- This is the middle of a servo motor's body. It holds the stator, lines up both bearing carriers and sheds about 180 W without a fan.
- Datum: front face and shaft axis. The rear face is at 120 mm.
- Stator stack: steel, 89.1 mm outside, 76.3 mm long, starting at 25.8 mm. A notch 4.1 mm wide on the −x side has its floor 42.5 mm from the axis. Resin is poured behind the stack.
- It must hold 20.33 N m, also above 120 °C.
- Front flange: 86.5 mm spigot, 5 mm long; M4 screws at (±45, ±26) and (±26, ±45), reaching in 10.4 mm.
- End shield: 89 mm spigot, 5 mm long; M4 screws at (±45, ±26), M3 at (24.5, 42.5) and (−24.5, −42.5), a 3 mm dowel at (24.5, −42.5) reaching in 6 mm.
- M8 mounting bolts on a 115 mm circle, on the diagonals, are tightened from behind.
- Quantity: 10,000 a year.

The section is the same from end to end, so I extrude it in 6063-T6, saw it 2 mm over length and bore it in one chucking. That keeps both spigot seats and the stator on one axis. Both ends are then faced square to the bore, to 120 mm, as sawn faces would tilt the bearing carriers.

The outline is a 97.6 mm square with a channel in each corner for the bolts. The wall is 4.3 mm at the middle of the sides and 2.2 mm in the channels.

The stator goes into the heated 89 mm bore against a 1.25 mm step, with 0.1 mm of interference. Aluminium outgrows steel by that much about 98 K above room temperature, so two 4 mm holes on the −x side take pins that reach into the stack's notch and hold the torque. Four pockets, 2 mm deep and 6 mm long, let the resin key in behind the stack.

M4 threads are 12.5 mm deep. The dowel hole is reamed with 0.02 mm of play.

The model, in CadQuery:

```python
"""Stator housing.

z = 0 is its front face. STACK_Z, STACK_END, LOCK_Z and STATOR_PINS count from the motor's mounting face, FLANGE_T further forward.
"""

from math import hypot, radians, tan
import cadquery as cq

FLANGE_T = 10.2
SCREW_OUT, SCREW_ALONG = 45, 26  # the body screws, from the axis and along a side
LEAD_IN = 0.5
TAP_DRILL, RUN_OUT = {3: 2.5, 4: 3.3, 6: 5}, {3: 1.5, 4: 2.1, 6: 3}  # a blind hole is drilled three pitches past its thread
FRONT_SPIGOT_D = 86.5
BODY_SQ, HOUSING_L = 97.6, 120
HALF = BODY_SQ / 2
CHANNEL, CHANNEL_R, SHOULDER_R, RIB_EDGE_R = 31, 7, 4.5, 1.5
LAND, FLUTE_EDGE, FLUTE_H, FLUTE_FLOOR = 10, 21.5, 3.2, (16.5, 19.3)
BODY_THREAD_L = 12.5
STATOR_OD = 89
SHEET_T, SHEETS, STACK_Z = 0.35, 218, 36
STACK_L = SHEET_T * SHEETS
STACK_END = STACK_Z + STACK_L
STATOR_PIN_D, STATOR_PIN_L, STATOR_PINS = 4, 6, (97, 107)  # through the wall under the nameplate: they clock the stack and take its torque when hot
LOCKS, LOCK_D, LOCK_W, LOCK_DEPTH = 4, 25, 6, 2  # pockets in the housing that the potting fills, behind the stack
LOCK_R, LOCK_Z = (STATOR_OD - LOCK_D) / 2 + LOCK_DEPTH, STACK_END + 1.5
SHIELD_SCREW_X = 24.5
SHIELD_SCREW_Y = 42.5
SHIELD_THREAD_L = 9
DOWEL_D = 3
DOWEL_IN = 6.5
DOWEL_PLAY = 0.02
CORNER_SCREWS = [(i * SCREW_OUT, j * SCREW_ALONG) for i in (1, -1) for j in (1, -1)]
FLANGE_SCREWS = CORNER_SCREWS + [(y, x) for x, y in CORNER_SCREWS]
SHIELD_SCREWS, DOWEL = [(SHIELD_SCREW_X, SHIELD_SCREW_Y), (-SHIELD_SCREW_X, -SHIELD_SCREW_Y)], (SHIELD_SCREW_X, -SHIELD_SCREW_Y)


def slope(angle, run):
    return run * tan(radians(angle))


def revolved(corners):
    """A solid turned about z, from (r, z) corners."""
    return cq.Workplane("XZ").polyline(corners).close().revolve(360, (0, 0), (0, 1))


def all_round(quarter):
    """The whole outline from the corners of its first quarter, which run from +y to +x."""
    half = quarter + [(x, -y, r) for x, y, r in reversed(quarter)]
    return half + [(-x, y, r) for x, y, r in reversed(half)]


def tapped(d, length):
    """A blind tapped hole below z = 0, to be taken away."""
    core, depth = TAP_DRILL[d] / 2, length + RUN_OUT[d]
    return revolved([(0, 0), (d / 2, 0), (d / 2, -length), (core, -length), (core, -depth), (0, -depth - slope(20, core))])


def reamed(d, length, play):
    """A blind dowel hole below z = 0, to be taken away."""
    r, core, depth = (d + play) / 2, d / 2 - 0.1, length + 1
    return revolved([(0, 0), (r, 0), (r, -length), (core, -length), (core, -depth), (0, -depth - slope(20, core))])


def body_corners(inset=0):
    """The first quarter of the body's outline with its corner channel, in which a mounting bolt is reached."""
    side, wall = HALF - inset, CHANNEL - inset
    return [(wall, side, SHOULDER_R), (wall, wall, CHANNEL_R), (side, wall, RIB_EDGE_R)]


def housing_corners():
    """The corners of the housing's outline, each (x, y, radius)."""
    floor = HALF - FLUTE_H
    return all_round(body_corners() + [(HALF, FLUTE_EDGE, 1), (floor, FLUTE_FLOOR[1], 1), (floor, FLUTE_FLOOR[0], 1.5), (HALF, LAND, 1.5)])


def housing_bore():
    """(r, z) corners through the housing: the flange's seat, the shoulder and the stator's seat."""
    front, rear, shoulder = FRONT_SPIGOT_D / 2, STATOR_OD / 2, STACK_Z - FLANGE_T
    return [(front + LEAD_IN, 0), (front, 2 * LEAD_IN), (front, shoulder), (rear, shoulder), (rear, HOUSING_L - 2 * LEAD_IN), (rear + LEAD_IN, HOUSING_L)]


def placed(tool, places, z=0):
    """Copies of a tool at (x, y) places, at height z."""
    shape = tool.val()
    return cq.Workplane("XY", origin=(0, 0, z)).pushPoints(places).eachpoint(lambda loc: shape.moved(loc), True)


hole, shield_hole, dowel_hole = tapped(4, BODY_THREAD_L), tapped(3, SHIELD_THREAD_L), reamed(DOWEL_D, DOWEL_IN, DOWEL_PLAY)

corners = housing_corners()
housing = cq.Workplane("XY").polyline([(x, y) for x, y, _ in corners]).close().extrude(HOUSING_L)
for radius in (SHOULDER_R, CHANNEL_R, RIB_EDGE_R, 1):
    places = [(x, y) for x, y, r in corners if r == radius]
    housing = (
        housing.edges("|Z")
        .filter(lambda e: any(hypot(e.Center().x - x, e.Center().y - y) < 0.01 for x, y in places))
        .fillet(radius)
    )

housing = housing.cut(revolved([(0, 0), *housing_bore(), (0, HOUSING_L)]))
housing = housing.cut(
    cq.Workplane("XY", origin=(0, 0, LOCK_Z - FLANGE_T))
    .polarArray(LOCK_R, 0, 360, LOCKS)
    .circle(LOCK_D / 2)
    .extrude(LOCK_W)
)
housing = housing.cut(placed(hole.mirror("XY"), FLANGE_SCREWS))
for places, tool in ((CORNER_SCREWS, hole), (SHIELD_SCREWS, shield_hole), ([DOWEL], dowel_hole)):
    housing = housing.cut(placed(tool, places, HOUSING_L))
housing = housing.cut(
    cq.Workplane("YZ", origin=(-HALF, 0, 0))
    .pushPoints([(0, z - FLANGE_T) for z in STATOR_PINS])
    .circle(STATOR_PIN_D / 2)
    .extrude(STATOR_PIN_L)
)

result = housing
```
